A gear motor of a barn robot rides on a swinging arm so that its pinion can follow an uneven gear ring; this part is the arm's pivot bearing housing. Depths are from the arm's top face. The arm is 6 mm stainless plate with a 32 mm hole in a rounded eye of 42 mm. A fixed post runs down through it to a bracket at 74 mm; its 19.95 mm journal ends at 43.5 mm in a 36 mm shoulder, which carries the lower bush's 1.5 mm flange. Two bought polymer bushes, 20 mm bore, 23 mm outside and 15 mm long under a 30 mm flange, are to be pressed in. The arm swings only 1 degree each way, but gear, roller and the motor's weight tilt it with about 60 N m and push sideways with 700 N. Dust and damp are constant. One per robot makes 200 yearly.

The post's shoulder decides the length: 43.5 less the flange's 1.5 is 42 mm. The tilt must be borne within that. With a bush in each end, the bushes' middles are 27 mm apart. They then carry 60 / 0.027 = 2.2 kN plus 0.35 kN of side load, which is 2,550 / (20 x 15) = 8.5 MPa, a modest pressure for a polymer bush.

I turn it from 304 bar so that it welds to the stainless arm. The 23 mm bore runs straight through, and both bushes line up on the journal if it is finished in one chucking after welding. The weld draws it in by some hundredths of a millimetre, and the bushes' H7 seat allows only 0.021 mm. As drawn, the bore is already 23 mm, which leaves nothing to cut: the boss must be turned with a 22.5 mm bore, and bored to 23 H7 once it is on the arm. Outside, 36 mm leaves a 6.5 mm wall and a full face behind the bushes' flanges. The first 6 mm are turned down to 31.8 mm: this spigot drops into the arm's hole and ends flush with its top. The shoulder behind it lies on the plate and holds the boss square while it is welded.

CAD program (OpenSCAD, mm):

```openscad
// Arm boss. The arm's top face is z = 0, and z runs down from it, so the boss is drawn upside down.

$fn = 96;

PLATE_T = 6;
BOSS_D = 36;
BOSS_SPIGOT_D = 32;
BOSS_H = 42;
BORE_D = 23;
CHAMFER = 0.5;

spigot_r = (BOSS_SPIGOT_D - 0.2) / 2;
boss_r = BOSS_D / 2;
bore_r = BORE_D / 2;

// Corners [radius, height] of the turned outline, with its chamfers.
BOSS_OUT = [
    [spigot_r - CHAMFER, 0],
    [spigot_r, CHAMFER],
    [spigot_r, PLATE_T],
    [boss_r, PLATE_T],
    [boss_r, BOSS_H - CHAMFER],
    [boss_r - CHAMFER, BOSS_H]
];
BOSS_IN = [
    [bore_r + CHAMFER, BOSS_H],
    [bore_r, BOSS_H - CHAMFER],
    [bore_r, CHAMFER],
    [bore_r + CHAMFER, 0]
];

module boss() {
    rotate_extrude()
        polygon(concat(BOSS_OUT, BOSS_IN));
}

boss();
```
